The loader's conveyor shafts turn in pillow blocks on top of posts. Design the seat between block and post.

Measured from the post's centre: the block's foot is 140 long, 38 wide and 15 thick, with 13 mm holes 52.5 to each side. The post is an upright 80 mm square tube with a 5 mm wall, and its length will be cut to suit your seat. One seat in each machine stands on the edge of a 12 mm plate, 144 wide, instead; that plate runs along the block's foot, and its nearer face lies 8 mm to one side of the line through the holes. Chain pull reaches 3.8 kN, downward or level. Blocks must come off for service with the post still in place. We need 1,520 a year.

Since the block's holes lie 12.5 mm outside the post, the seat has to overhang, and a simple plate can do that. It's laser cut from 10 mm S235 and welded on top of the post.

The size follows the foot: 150 long leaves 5 mm beyond each end of it, and 80 matches the post's width. The corners are rounded by 8.

Two M10 holes, 105 apart, are tapped right through. Ten millimetres give one full diameter of thread. Because the holes clear the tube's wall by 7.5 mm, a bolt's tip can come out below without touching it, and a block can be unbolted from above with no nut to hold.

The same plate fits the one seat that stands on a 12 mm edge, so there's a single part for all 38 places. There the holes clear the upright plate's face by 3 mm, which is enough for a bolt's tip but not for a weld. On that side, weld only the middle 80 mm, which ends 7.5 mm short of each hole; on the other side, weld the full 144 mm.

The model, in CadQuery:

```python
"""Bearing cap."""

import cadquery as cq

CAP = (150, 80, 10)
UCP205 = (25, 36.5, 140, 38, 15, 105, 13, 24, 33.7, 14, 21, 6)

result = (
    cq.Workplane("XY")
    .box(*CAP, centered=(True, True, False))
    .edges("|Z")
    .fillet(8)
    .faces(">Z")
    .workplane(origin=(0, 0, CAP[2]))
    .pushPoints([(s * UCP205[5] / 2, 0) for s in (-1, 1)])  # UCP205 foot
    .hole(10)
)
```
